Design the lower eyelid of a robot face; each bust has two, so we need twenty a year. The datum is the eye's centre, with angles measured from a level gaze.

The eyeball has a radius of 14 mm, and the face's skin leaves a pocket of 15.8 mm radius round it, lengthened by 0.5 mm to each side. Sideways, the eyeball may float 0.2 mm each way and the lid mechanism 0.4 mm. The lid turns about the horizontal line through both eyes' centres, from 6° up to 9° down. With the lid fully up, its edge should meet the upper lid's, which comes down to 12° below the gaze. With it fully down, nothing may pass 60° below, where a cord guide stands.

A bar between the eyes carries it. The bar is a 30° arc from 4.5 to 7.5 mm off the axis, centred 34° below the gaze. It ends 17 mm inward of the eye's centre, and has a 1.6 mm hole in its outer face at 23.5 mm. Visitors may poke the lid.

Only 1.8 mm separates ball and skin, so the lid is a 1 mm shell from 14.4 to 15.4 mm radius, with 0.4 mm free on each side. It is lengthened by 0.5 mm each way for the sideways float. A shell this thin that gets poked should give and not snap, which favours PA12 over a printed resin. Powder printing suits twenty a year, and tumbling smooths the visible face.

The shell spans 18° to 50° below the gaze. Fully up, its edge reaches 12° and meets the upper lid's. A shell only as wide as the bar's 30° arc, from 19° to 49°, would stop at 13° and leave a slit of 0.27 mm. Fully down, its lower edge is at 59°, still short of the cord guide.

A thick root butts on the bar's end, and a 2.3 mm tab lies over the bar. A peg, 1.5 mm in diameter and 1.4 mm long, locates it while the adhesive sets. The shape is the same on both sides of its middle angle, so one part turned over serves the other eye.

The model, in build123d:

```python
"""Lower lid, for the left eye. That eye's centre is at (31.5, 13, 0), not at the origin; the level gaze is toward -Y, and Z is up."""

import math
from functools import cache
from build123d import *

X = Vector(1, 0, 0)
LOOSE = 0.1
MICRO_HORN = (11, 13)
EYE_PLATE = 3
LID_R, LID_SLACK = (14.4, 15.4), 0.5  # a lid is this much wider than a ball each way, for the end float of bars and frame
LIDS = {  # the shell's edges, in degrees above the gaze; x of the bar's hubs
    "upper lids": ((13, 62), (3.2, 7)),
    "lower lids": ((-50, -18), (7.2, 11.3)),
}
LID_BAR_R, LID_BAR_ANGLE = (4.5, 7.5), 30
LID_TAB, LID_PEG = (1, 9.8), (8, 1.5, 1.4)  # the lid's tab on the bar: x where it begins, outer radius; its peg: x, diameter, length
EYE_X = 31.5
EYE_Y = 13


def rod(d, start, end):
    start, end = Vector(start), Vector(end)
    return Solid.make_cylinder(d / 2, (end - start).length, Plane(start, z_dir=end - start))


def bearing(angle):
    """A direction in the side view: 0 to the rear, 90 up."""
    return Vector(0, math.cos(math.radians(angle)), math.sin(math.radians(angle)))


EYE_AXIS = Vector(0, EYE_Y, 0)
LINK_FACE = MICRO_HORN[1]
LEVER_X = (EYE_PLATE / 2 + LINK_FACE - 3, EYE_PLATE / 2 + LINK_FACE)


def swept(face, angles):
    """A section ahead of the eyes' axis, swept about it between two angles above the gaze."""
    pivot = Axis(EYE_AXIS, -X)
    return Solid.revolve(face.rotate(pivot, angles[0]), angles[1] - angles[0], pivot)


def lid_way(name):
    """From the eyes' axis through the middle of a lid."""
    return bearing(180 - sum(LIDS[name][0]) / 2)


def bar_angles(name):
    return [sum(LIDS[name][0]) / 2 + s * LID_BAR_ANGLE / 2 for s in (-1, 1)]


def ahead_of_axis(xs, radii):
    """A rectangle between two values of x and two distances ahead of the eyes' axis."""
    return (Pos(xs[0], EYE_Y - radii[1]) * Rectangle(xs[1] - xs[0], radii[1] - radii[0], align=Align.MIN)).face()


def lid_peg(name, play=0):
    """The peg under a left lid's tab; with play, its hole in the bar."""
    x, d, length = LID_PEG
    return rod(d + play, *(EYE_AXIS + X * x + lid_way(name) * r for r in (LID_BAR_R[1] - length - 2 * play, LID_BAR_R[1] + 1)))


@cache
def lid(name):
    """A shell over the left eye. Its thick root butts on the bar's end, and its tab is pegged and bonded on the bar."""
    ball_room = lambda r: Pos(EYE_X, EYE_Y) * SlotCenterToCenter(2 * LID_SLACK, 2 * r)
    outside, inside, within_wall = ball_room(LID_R[1]), ball_room(LID_R[0]), ball_room(sum(LID_R) / 2)
    section = (outside - inside) & ahead_of_axis((0, 2 * EYE_X), (LID_BAR_R[0], 20))
    root = ahead_of_axis((LID_TAB[0], EYE_X), (LID_BAR_R[0], LID_TAB[1])) - ahead_of_axis((0, LEVER_X[1] + LOOSE), (0, LID_BAR_R[1])) - within_wall
    shapes = [swept(section.face(), LIDS[name][0]), swept(root.face(), bar_angles(name)), lid_peg(name)]
    with BuildPart() as shell:
        add(shapes)
    return shell.part


result = lid('lower lids')
```
